This seat holds the ball at the end of a robot's leg against a plate. Four a year, used dry and indoors.

Take the plate's face as datum. The ball is 11.92 mm in diameter, with its centre 8 mm from the face, on a stud whose neck is 3.5 mm thick. From 12 mm off the ball's centre the neck widens to a 6.5 mm collar, and at 14 mm the leg's rod begins, 8 mm square. A cup of 11.9 mm diameter and 4.5 mm height sits on the plate behind the ball and takes the push. Your part takes the pull, up to 100 N, and keeps the ball in place sideways.

The stud leans up to 55 degrees outward and 40 degrees any other way. Two M4 screws come through the plate, 28 mm apart on a line square to that lean, with the ball midway between them. They project 9 mm. The ball is put in from the plate's side before the seat is screwed down.

The ball enters from behind, so the seat can be one piece with a fixed lip. I mill it from acetal, which slides dry on the ball.

A 12 mm bore runs up to the ball's centre and closes as a half sphere. The mouth is 11 mm wide at the lip, which holds back about 0.5 mm of the ball all round except outward. There the flare, 60 degrees from the axis, is shifted by 3 mm, because the stud leans most that way. The neck clears the seat by about 0.5 mm at both limits, and at 55 degrees the collar passes the block's outer edge by about 0.6 mm. Some 13 mm² of lip remains, so 100 N presses with about 8 MPa.

The block is 26 × 38 mm and 12.5 mm high. This leaves 7 mm of wall beside the bore and 6 mm between the bore and each M4 thread.

CAD program (CadQuery, mm):

```python
"""Large ball seat."""

import math
import cadquery as cq

# ball joint
ball_d = 12
seat_l, seat_w, seat_h = 38, 26, 12.5
ball_z, mouth_shift = 8, 3
seat_pitch, seat_screw = 28, (4, 16)
notch_w, notch_z = 8, 6
MOUTH_ANGLE, FLARE_ANGLE = 66, 60  # the seat's lip on the ball and its flare, from the seat's axis
NOTCH_FAN = 15


def polar(radius, angle):
    return radius * math.cos(math.radians(angle)), radius * math.sin(math.radians(angle))


def flare_apex():
    """Height in the seat of the cone that flares its mouth."""
    lip_x, lip_y = polar(ball_d / 2, MOUTH_ANGLE)
    return ball_z + lip_x - lip_y / math.tan(math.radians(FLARE_ANGLE))


notched = False

apex, rise = flare_apex(), seat_h - flare_apex()
spread = rise * math.tan(math.radians(FLARE_ANGLE))

arc_x, arc_z = polar(ball_d / 2, 45)
socket = (
    cq.Workplane("XZ")
    .moveTo(0, 0)
    .lineTo(ball_d / 2 + 0.3, 0)
    .lineTo(ball_d / 2, 0.3)
    .lineTo(ball_d / 2, ball_z)
    .threePointArc((arc_x, ball_z + arc_z), (0, ball_z + ball_d / 2))
    .close()
    .revolve(360, (0, 0), (0, 1))
)
flare = cq.Workplane(obj=cq.Solid.makeCone(0, spread, rise, pnt=cq.Vector(0, 0, apex)))
mouth = (
    cq.Workplane("YZ")
    .polyline([(0, apex), (spread, seat_h), (-spread, seat_h)])
    .close()
    .extrude(mouth_shift)
)

part = (
    cq.Workplane("XY")
    .box(seat_w, seat_l, seat_h, centered=(True, True, False))
    .cut(socket)
    .cut(flare)
    .cut(flare.translate((mouth_shift, 0, 0)))
    .cut(mouth)
)

# A notch for studs that lean further; this seat goes without
if notched:
    for angle in (-NOTCH_FAN, NOTCH_FAN):
        part = part.cut(
            cq.Workplane("XY", origin=(0, 0, notch_z))
            .center(*polar(seat_w / 2, angle))
            .slot2D(seat_w + notch_w, notch_w, angle)
            .extrude(seat_h)
        )

result = (
    part.faces(">Z")
    .workplane(origin=(0, 0, 0))
    .rarray(1, seat_pitch, 1, 2)
    .hole(seat_screw[0])
)
```
